- Needed: 20 a year, inside the ball of a drone's gimbal.
- It holds the detector's carrier so that its height can be trimmed, and an inertial sensor above.
- Origin at the ball's centre; x up, y sideways.
- Seat: a flat ring, 107 to 123 mm across, in a band of 123 mm bore; four M2.5 threads on a 114 mm circle at 45°.
- Carrier: one M3 clamp screw each side at x = −19, y = ±40.3, to move 8 mm up and down. Its 54 mm wide tray passes through the frame and shifts 4 mm sideways. Fillets join it to the ears that lie on the legs, and make it 59.7 mm wide at the frame's face.
- The detector reaches 34 mm above centre.
- Sensor board: two M2 screws at x = 43, y = ±8.5.
- Load: 24 N at the ball's centre, in the frame's plane or square to it, as the ball pitches.

The worst case is the ball looking straight down, when 24 N bends the frame out of its plane. Each leg then spans 81 mm between screws, with 6 N at each end. With the clamp screw at the low end of its slot, the moment is 6 × 67 = 400 N mm. Beside the slot, 6.8 × 2.5 mm of leg remains, which gives 57 MPa. 6061-T6 yields at about 240.

So a flat 2.5 mm sheet is enough, and laser cutting makes every hole and slot in one go.

The shape is an upturned U. Its legs are 10 wide and stand 70.6 apart, 1.4 clear of the tray's fillets at the end of its travel. The bridge starts 38 above centre, over the detector, and holds the sensor. Below, nothing needs support, so it stays open. The corners are trimmed to a radius of 60.5 to fit the band.

The part in CadQuery (millimetres):

```python
"""Carrier frame. An upturned U on the band's web. Its legs carry the payload carrier, its bridge the inertial sensor.
z = 0 is the face that lies on the web (the flat ring), 1.6 mm behind the ball's centre."""

import math
import cadquery as cq

CLEAR = {2: 2.2, 2.5: 2.7, 3: 3.2}
DIAGONALS = (45, 135, 225, 315)
WEB_CIRCLE = 114
TRIM_UP = 8
FRAME_T, FRAME_W, FRAME_TOP, FRAME_R = 2.5, 10, 48, 60.5
FRAME_Y = WEB_CIRCLE / 2 / math.sqrt(2)
TRIM_X = -19
IMU_X = 43
IMU_PITCH = 17


def polar(r, angle):
    return r * math.cos(math.radians(angle)), r * math.sin(math.radians(angle))


def ring_of(d, angles):
    return [polar(d / 2, a) for a in angles]


IMU_SCREWS = ring_of(IMU_PITCH, (90, 270))

opening, bridge = 2 * FRAME_Y - FRAME_W, FRAME_TOP - FRAME_W
disc = cq.Workplane("XY").circle(FRAME_R).extrude(FRAME_T)
window = (
    cq.Workplane("XY")
    .center(bridge - FRAME_R, 0)
    .rect(2 * FRAME_R, opening)
    .extrude(FRAME_T)
    .edges("|Z")
    .fillet(2)
)

result = (
    cq.Workplane("XY")
    .rect(2 * FRAME_TOP, 2 * FRAME_Y + FRAME_W)
    .extrude(FRAME_T)
    .intersect(disc)
    .cut(window)
    .pushPoints([(TRIM_X, -FRAME_Y), (TRIM_X, FRAME_Y)])
    .slot2D(2 * TRIM_UP + CLEAR[3], CLEAR[3])
    .cutBlind(FRAME_T)
    .pushPoints(ring_of(WEB_CIRCLE, DIAGONALS))
    .circle(CLEAR[2.5] / 2)
    .cutBlind(FRAME_T)
    .pushPoints([(IMU_X + x, y) for x, y in IMU_SCREWS])
    .circle(CLEAR[2] / 2)
    .cutBlind(FRAME_T)
)
```
